The arms of a heavy drone fold down for parking. This piece is the moving half of the joint. The datum is the seam on the arm's axis: X outboard, Z up.

- Arm tube: 60 mm outside, 55 mm inside, starting at X = 10 and bonded; an M5 screw from below at X = 62 pegs it.
- Hinge: a level 10 mm pin across the arm at X = 0, Z = −47. It turns in a bush 12 mm outside and 15 mm long, within a fork slot 16.4 mm wide.
- Motion: 0 to 55° down, with a firm stop at both ends. The fixed half meets this one at X = 0; its underside is flat at Z = −35.
- Latch: 14 mm wide, gripping a 6 × 24 mm pin across the arm at X = 14, Z = 44.
- Cables pass through the 55 mm bore.
- Flight load: 1,000 N upward at X = 628.
- 240 a year.

Lift turns the arm up about the low hinge, so the flat end face at X = 0 serves as the stop in flight. With contact at the top of the rim, 81 mm above the pin, the hinge pulls with 1,000 × 628 / 81 = 7.8 kN. The tongue is 16 mm thick and has about 163 mm² left beside the bush, so it sees 48 MPa. 7075 bears that easily and resists wear at the faces.

The sleeve is milled from solid, because tongue, tube seat and latch lug must line up. It runs 93 mm outboard of the seam and its heel reaches 18 mm inboard, 111 mm in all. The 60.3 mm seat gives 83 mm of bond under a 3.9 mm wall, and a 10 mm shoulder locates the tube.

A heel on the tongue lies flat on the fixed half's underside at 55°, so the folded stop needs no extra piece. On top, two cheeks 4.8 mm thick hold the latch's pin on both sides of a 14.4 mm slot.

CAD program (CadQuery, mm):

```python
"""Outer sleeve."""

import math
import cadquery as cq

SIDES = (1, -1)
PRESS = 0.02
TUBE_D, TUBE_WALL = 60, 2.5
BOND_BORE = 60.3
BOND_LEAD_IN = 1
HINGE_Z = -47
FOLD = 55
SLEEVE_D = 68
OUTER_SLEEVE_L = 93
SLEEVE_SHOULDER = 10
LUG_R = 11.5
LUG_FLAT = 10.7
LUG_RUN = 40
LUG_W = 32
TONGUE_W = 16
HEEL_XS = (-6, -14)
KEEL_Z = -35
BUSH_D = 12
KEEPER_X = 14
KEEPER_Z = 44
LATCH_W = 14
LATCH_LUG_W = 24
LATCH_PIN_D = 6
RIDGE_Z = 36
LATCH_PIN_SEAT = LATCH_PIN_D - PRESS
LATCH_SLOT = LATCH_W + 0.4
SLEEVE_SCREW_X = 62


def polar(radius, degrees):
    return radius * math.cos(math.radians(degrees)), radius * math.sin(math.radians(degrees))


def side_plane():
    """The side view, set off so that an extrusion of 2 * LUG_W is centred on Y = 0."""
    return cq.Workplane("XZ", origin=(0, LUG_W, 0))


def round_corner(body, x, z, radius):
    """Fillet the edge along Y that passes through (x, z)."""
    return body.edges("|Y").edges(cq.selectors.NearestToPointSelector((x, 0, z))).fillet(radius)


def sleeve_section():
    """The sleeve with the ribs that its lugs are cut from."""
    length = OUTER_SLEEVE_L + 2 * LUG_RUN
    return (
        cq.Workplane("YZ", origin=(-LUG_RUN, 0, 0))
        .circle(SLEEVE_D / 2).extrude(length)
        .moveTo(0, 56 / 2).rect(LATCH_LUG_W, 56).extrude(length)
        .moveTo(0, -64 / 2).rect(LUG_W, 64).extrude(length)
        .edges("|X")
        .filter(lambda e: abs(math.hypot(e.Center().y, e.Center().z) - SLEEVE_D / 2) < 0.01 and abs(e.Center().z) > 1)
        .fillet(6.5)
    )


def hinge_lug():
    """The hinge's lug from the side. Folded, the heel lies flat on the other sleeve's keel."""
    def touch(point, turn):
        return polar(LUG_R, math.degrees(math.atan2(point[1], point[0]) + turn * math.acos(LUG_R / math.hypot(*point))))

    root = (LUG_RUN, KEEL_Z - HINGE_Z)
    near, far = (polar(math.hypot(x, root[1]), math.degrees(math.atan2(root[1], x)) + FOLD) for x in HEEL_XS)
    lug = (
        side_plane()
        .moveTo(*touch(root, -1))
        .lineTo(*root)
        .lineTo(LUG_RUN + 10, root[1])
        .lineTo(LUG_RUN + 10, root[1] + 3)
        .lineTo(0, root[1] + 3)
        .lineTo(0, LUG_FLAT)
        .lineTo(-math.sqrt(LUG_R**2 - LUG_FLAT**2), LUG_FLAT)
        .threePointArc(polar(LUG_R, 125), touch(near, -1))
        .lineTo(*near)
        .lineTo(*far)
        .lineTo(*touch(far, 1))
        .threePointArc(polar(LUG_R, -90), touch(root, -1))
        .close()
        .extrude(2 * LUG_W)
    )
    return round_corner(lug, *root, 10).translate((0, 0, HINGE_Z))


def latch_lug():
    """The latch keeper's lug from the side."""
    points = [
        (0, RIDGE_Z - 2),
        (KEEPER_X + 32, RIDGE_Z - 2),
        (KEEPER_X + 32, RIDGE_Z),
        (KEEPER_X + 24, RIDGE_Z),
        (KEEPER_X + 6, KEEPER_Z + 8),
        (0, KEEPER_Z + 8),
    ]
    lug = side_plane().polyline(points).close().extrude(2 * LUG_W)
    for (x, z), radius in zip(points[3:], (10, 6, 5)):
        lug = round_corner(lug, x, z, radius)
    return lug


# The sleeve's side view, with its seam at X = 0
side = (
    cq.Workplane("XY")
    .box(OUTER_SLEEVE_L, SLEEVE_D + 2, RIDGE_Z - KEEL_Z)
    .translate((OUTER_SLEEVE_L / 2, 0, (RIDGE_Z + KEEL_Z) / 2))
    .union(hinge_lug())
    .union(latch_lug())
)

# The bore and the bonded seat of the tube
bore_r, seat_r = TUBE_D / 2 - TUBE_WALL, BOND_BORE / 2
bore = (
    cq.Workplane("XY")
    .polyline([
        (0, 0),
        (0, bore_r + 1),
        (1, bore_r),
        (SLEEVE_SHOULDER, bore_r),
        (SLEEVE_SHOULDER, seat_r),
        (OUTER_SLEEVE_L - BOND_LEAD_IN, seat_r),
        (OUTER_SLEEVE_L, seat_r + BOND_LEAD_IN),
        (OUTER_SLEEVE_L, 0),
    ])
    .close()
    .revolve(360, (0, 0, 0), (1, 0, 0))
)

latch_slot = cq.Workplane("XY", origin=(0, 0, RIDGE_Z)).box(
    4 * OUTER_SLEEVE_L, LATCH_SLOT, 30, centered=(True, True, False)
)
screw_hole = cq.Workplane("XY", origin=(SLEEVE_SCREW_X, 0, KEEL_Z)).circle(5 / 2).extrude(8)
tongue_sides = (
    cq.Workplane("XY", origin=(0, 0, KEEL_Z - 30))
    .pushPoints([(0, s * (TONGUE_W + LUG_W) / 2) for s in SIDES])
    .box(4 * LUG_RUN, LUG_W, 30, centered=(True, True, False))
)
hinge_hole = side_plane().moveTo(0, HINGE_Z).circle(BUSH_D / 2).extrude(2 * LUG_W)
latch_pin_hole = side_plane().moveTo(KEEPER_X, KEEPER_Z).circle(LATCH_PIN_SEAT / 2).extrude(2 * LUG_W)

result = (
    sleeve_section()
    .intersect(side)
    .cut(bore)
    .cut(latch_slot)
    .cut(screw_hole)
    .cut(tongue_sides)
    .cut(hinge_hole)
    .cut(latch_pin_hole)
)
```
